Carriage body of a cleanroom slide; 2,400 yearly. Datum: mid-length, centreline, mounting face (x, y, z).

- Tool face z 84: M6 (±35, ±30), 6 mm dowels (0, ±30). Load 12 kg, 230 mm ahead.
- Base channel: ±33 wide, floor z 11. Slot above: ±18.5, z 58.5 to 62.
- Bonded rails 120 x 9 x 6.5, backs at y ±24.5, z 23. 6 mm balls return at y ±19.
- Nut, z 40: body 24 x 30; flange 41 x 30 x 10, rear face x -60; four M4, 32 mm circle, 30° off level; grease holes y ±17.
- Ball caps, both ends: M3 (±7.5, z 20), pegs (±12.5, z 18).
- Nipples M4, front: (±19, z 34.5). M3 x 4 set screws close the grease drillings from below: (50, ±19).
- Strip, 48 wide: z 70 within x ±30, falling to 62 at ±72. Its guides: floor z 57.5, M3 (±40, ±10).
- End pieces: z 68, M3 (±54, ±39.4).
- Cover: z 81, M3 (±17.5, ±30).

Block, neck and wings share one section along the travel, so I extrude it in 6063, mill from the ends, above and below, and anodise.

The block fills the channel with 2 mm at each side. The neck is 35 mm wide, 1 mm clear of the slot. Above it 6 mm wings carry the pads. The overhung load, 118 N x 0.23 m = 27 N m, twists each wing with half of that. Its root is 60 mm long and 6 mm thick: 3 x 13,500 / (60 x 6²) = 19 MPa in shear.

The strip crosses the middle 1 mm above the metal. Beyond x ±30, pockets 50 mm wide drop to z 57.5 for its guides.

A recess 10 mm deep lets the nut's flange lie flush, and a 24 mm seat centres the nut. The ball returns are 6.5 mm bores, which leave 2.25 mm to the rail grooves. Drillings run from each nipple to the nut and, through a 1.6 mm throttle, to the return bore, so one shot of grease serves both.

The part in build123d (millimetres):

```python
"""Carriage."""

import math
from build123d import *

AXIS_Z = 40  # screw and motor
LEAD_IN, EDGE = 0.5, 0.3  # chamfers at seats, and at small holes and edges
PITCH = {2: 0.4, 3: 0.5, 4: 0.7, 6: 1}
BLOCK_L = 120
TRACK_Y, TRACK_Z = 32, 23
TURN_R, RETURN_D = 6.5, 6.5
RETURN_Y = TRACK_Y - 2 * TURN_R
RAIL_H = 9
RAIL_T = 6.5
RAIL_GAP = 1
RAIL_BACK = RAIL_GAP + RAIL_T  # from the balls' centres to a groove's floor
DOWEL_D, DOWEL_DEPTH = 6, 10  # H7, in the tool pads
TAP_DEPTH = 8
CREST_X = 30
NUT_D = 24
NUT_L = 30
FLANGE_T = 10
NUT_CIRCLE, NUT_ANGLE = 16, math.radians(30)
NUT_OIL_Y = 17
NUT_HOLES = [(s * NUT_CIRCLE * math.cos(NUT_ANGLE), t * NUT_CIRCLE * math.sin(NUT_ANGLE)) for s in (-1, 1) for t in (-1, 1)]
CARRIAGE_W = 90
CARRIAGE_TOP = 82
PAD_TOP, PAD_L, PAD_W, PAD_PITCH, PAD_Y, PAD_TAP = 84, 21, 10, 35, 30, 14
PADS = [(k * PAD_PITCH, s * PAD_Y) for s in (-1, 1) for k in (-1, 0, 1)]
LID_SCREWS = [(k * PAD_PITCH / 2, s * PAD_Y) for s in (-1, 1) for k in (-1, 1)]
LID_T = 1
LID_SEAT = CARRIAGE_TOP - LID_T
BLOCK_Y, BLOCK_ZS, BLOCK_BORE = 31, (15, 31), 23
SHOULDER_Y, SHOULDER_Z, WAIST_Y, NECK_Y, NECK_Z = 26, 38, 19.5, 17.5, 57.5
WING_Y, WING_ZS, LEDGE_Z, POCKET_R = 43.5, (63, 69), 68, 4.5
NUT_X, RECESS_Y, RECESS_Z, RECESS_SLOPE = FLANGE_T - BLOCK_L / 2, 21, 24, (7, 9)  # the nut's flange is let into the rear face
NIPPLE_Z = 34.5
NIPPLE_TAP = 6
GREASE_X = 50
THROTTLE_D = 1.6
GREASE_MEET, GREASE_LAP, NUT_WAY_D = 16, 1.5, 5  # the drillings from nipple and nut meet here, and each runs a little past
CAP_SCREW, CAP_PEG, PEG_D, PEG_L = (7.5, 20), (12.5, 18), 3, 3
GUIDE_SCREW = (40, 10)
ARM_SCREW = (54, 39.4)
UP = (Align.CENTER, Align.CENTER, Align.MIN)


def across(x, way=1):
    """The plane across the travel at x, facing forward or back; its sketch has z upward."""
    return Plane((x, 0, 0), x_dir=(0, way, 0), z_dir=(way, 0, 0))


def seat(point, way):
    """A place on a face that looks along way."""
    return Plane(point, z_dir=way).location


def mirrored(half):
    """A whole outline from its right half, which runs from the bottom to the top."""
    return half + [(-c[0], *c[1:]) for c in reversed(half)]


def outline(corners, plane):
    """A closed sketch through (u, v), or (u, v, radius) where the corner is rounded."""
    with BuildSketch(plane) as sketch:
        Polygon(*[c[:2] for c in corners], align=None)
        for u, v, *radius in corners:
            if radius:
                fillet(sketch.vertices().sort_by_distance((u, v))[0], radius[0])
    return sketch.sketch


def pilot_depth(d, depth):
    """A blind hole is drilled three pitches past its thread."""
    return depth + 3 * PITCH[d]


class Bore(BasePartObject):
    """Steps of (diameter, depth) down from the present locations; lead chamfers the mouth."""

    def __init__(self, *steps, lead=0):
        corners, top = [(0, 0)], 0
        for d, depth in steps:
            corners += [(d / 2, -top), (d / 2, -depth)]
            top = depth
        if lead:
            corners[1:2] = [(steps[0][0] / 2 + lead, 0), (steps[0][0] / 2, -lead)]
        wire = Wire.make_polygon([(r, 0, z) for r, z in corners + [(0, -top)]])
        super().__init__(Solid.revolve(Face(wire), 360, Axis.Z), mode=Mode.SUBTRACT)


class TappedHole(Bore):
    """A blind metric thread, with the rest of its tapping hole."""

    def __init__(self, d, depth):
        super().__init__((d, depth), (d - PITCH[d], pilot_depth(d, depth)))


def turned(corners):
    """A solid of revolution about z through (radius, z)."""
    with BuildPart() as piece:
        revolve(outline(corners, Plane.XZ), axis=Axis.Z)
    return piece.part


def groove(mouth, floor, stock):
    """The corners of a rail's groove from below, with a lead-in at its mouth; stock is what the mill takes off."""
    way, half = math.copysign(1, floor - mouth), RAIL_H / 2 - stock
    lower = [(mouth, half + stock + EDGE), (mouth + way * (EDGE + stock), half), (floor - way * stock, half)]
    return [(y, TRACK_Z - z) for y, z in lower] + [(y, TRACK_Z + z) for y, z in reversed(lower)]


def carriage_section(stock=0):
    """Stock is what the mill takes off the pads and the rail grooves."""
    inner, outer = PAD_Y - PAD_W / 2, PAD_Y + PAD_W / 2
    return mirrored([
        (BLOCK_Y, BLOCK_ZS[0], 1), *groove(BLOCK_Y, TRACK_Y - RAIL_BACK, stock), (BLOCK_Y, BLOCK_ZS[1], 1),
        (SHOULDER_Y, BLOCK_ZS[1], 1), (SHOULDER_Y, SHOULDER_Z, 2), (WAIST_Y, SHOULDER_Z + SHOULDER_Y - WAIST_Y, 2),
        (WAIST_Y, NECK_Z - 3, 2), (NECK_Y, NECK_Z - 1, 1), (NECK_Y, WING_ZS[0], 0.5), (WING_Y, WING_ZS[0], 0.5), (WING_Y, LEDGE_Z, 0.5),
        (outer, LEDGE_Z, 0.4), (outer, PAD_TOP + stock), (inner, PAD_TOP + stock), (inner, WING_ZS[1], 0.5)])


def both_sides(y, z):
    return [(-y, z), (y, z)]


def four(x, y):
    return [(s * x, t * y) for s in (-1, 1) for t in (-1, 1)]


PAD_GAPS = [(PAD_L / 2, PAD_PITCH - PAD_L / 2), (PAD_PITCH + PAD_L / 2, BLOCK_L / 2 + 1)]
GUIDE_TAP, LID_TAP = 5.8, 6.5
GREASE_WAY = BLOCK_L / 2 - GREASE_MEET + GREASE_LAP
NUT_WAYS = [(Vector(NUT_X, s * NUT_OIL_Y, AXIS_Z), Vector(GREASE_MEET, s * RETURN_Y, NIPPLE_Z)) for s in (-1, 1)]
RECESS = [(RECESS_Y - RECESS_SLOPE[0], RECESS_Z, POCKET_R), (RECESS_Y, RECESS_Z + RECESS_SLOPE[1], POCKET_R), (RECESS_Y, CARRIAGE_TOP)]

half, inner = BLOCK_L / 2, PAD_Y - PAD_W / 2
with BuildPart() as carriage:
    extrude(outline(carriage_section(), across(-half)), BLOCK_L, dir=(1, 0, 0))
    extrude(outline(mirrored(RECESS), across(-half)), FLANGE_T, dir=(1, 0, 0), mode=Mode.SUBTRACT)
    with Locations(across(NUT_X, -1)):
        with Locations((0, AXIS_Z)):
            Bore((NUT_D, NUT_L + 1), (BLOCK_BORE, BLOCK_L), lead=LEAD_IN)  # H7: it pilots the nut
            with Locations(*NUT_HOLES):
                TappedHole(4, TAP_DEPTH)
    with Locations(across(-half, -1)):
        with Locations(*both_sides(RETURN_Y, TRACK_Z)):
            Bore((RETURN_D, BLOCK_L))
    for s in (-1, 1):
        with Locations(across(s * half, s)):
            with Locations(*both_sides(*CAP_SCREW)):
                TappedHole(3, TAP_DEPTH)
            with Locations(*both_sides(*CAP_PEG)):
                Bore((PEG_D, PEG_L + 1), (PEG_D - 0.2, PEG_L + 2.5), lead=EDGE)
        pocket = [(s * CREST_X, -inner, POCKET_R), (s * BLOCK_L, -inner), (s * BLOCK_L, inner), (s * CREST_X, inner, POCKET_R)]
        extrude(outline(pocket, Plane.XY.offset(NECK_Z)), WING_ZS[1] + 1 - NECK_Z, dir=(0, 0, 1), mode=Mode.SUBTRACT)  # the strip climbs here
        for start, end in PAD_GAPS:
            with Locations((s * (start + end) / 2, 0, LID_SEAT)):
                Box(end - start, CARRIAGE_W, PAD_TOP, align=UP, mode=Mode.SUBTRACT)
    with Locations(*[(x, y, PAD_TOP) for x, y in PADS if x]):  # tool face: four M6 on 70 x 60 and two 6 H7
        TappedHole(6, PAD_TAP)
    with Locations(*[(x, y, PAD_TOP) for x, y in PADS if not x]):
        Bore((DOWEL_D, DOWEL_DEPTH), (DOWEL_D - 0.2, DOWEL_DEPTH + 1.5), lead=EDGE)
    with Locations(*[(x, y, LID_SEAT) for x, y in LID_SCREWS]):
        TappedHole(3, LID_TAP)
    with Locations(*[(x, y, NECK_Z) for x, y in four(*GUIDE_SCREW)]):
        TappedHole(3, GUIDE_TAP)
    with Locations(*[(x, y, LEDGE_Z) for x, y in four(*ARM_SCREW)]):
        Bore((3, LEDGE_Z - WING_ZS[0]))
    with Locations(*[seat((half, y, z), (1, 0, 0)) for y, z in both_sides(RETURN_Y, NIPPLE_Z)]):  # grease: back from the nipples,
        Bore((4, NIPPLE_TAP), (4 - PITCH[4], GREASE_WAY))
    with Locations(*[seat((GREASE_X, y, z), (0, 0, -1)) for y, z in both_sides(RETURN_Y, BLOCK_ZS[0])]):  # down to the return bores,
        Bore((3, TRACK_Z - BLOCK_ZS[0]), (THROTTLE_D, NIPPLE_Z - BLOCK_ZS[0]))
    for mouth, end in NUT_WAYS:  # and on to the nut's flange
        with Locations(seat((mouth + end) / 2, end - mouth)):
            r, reach = NUT_WAY_D / 2, (end - mouth).length / 2 + GREASE_LAP
            add(turned([(0, -reach), (r, -reach), (r, reach), (0, reach + 0.6 * r)]), mode=Mode.SUBTRACT)

result = carriage.part
```
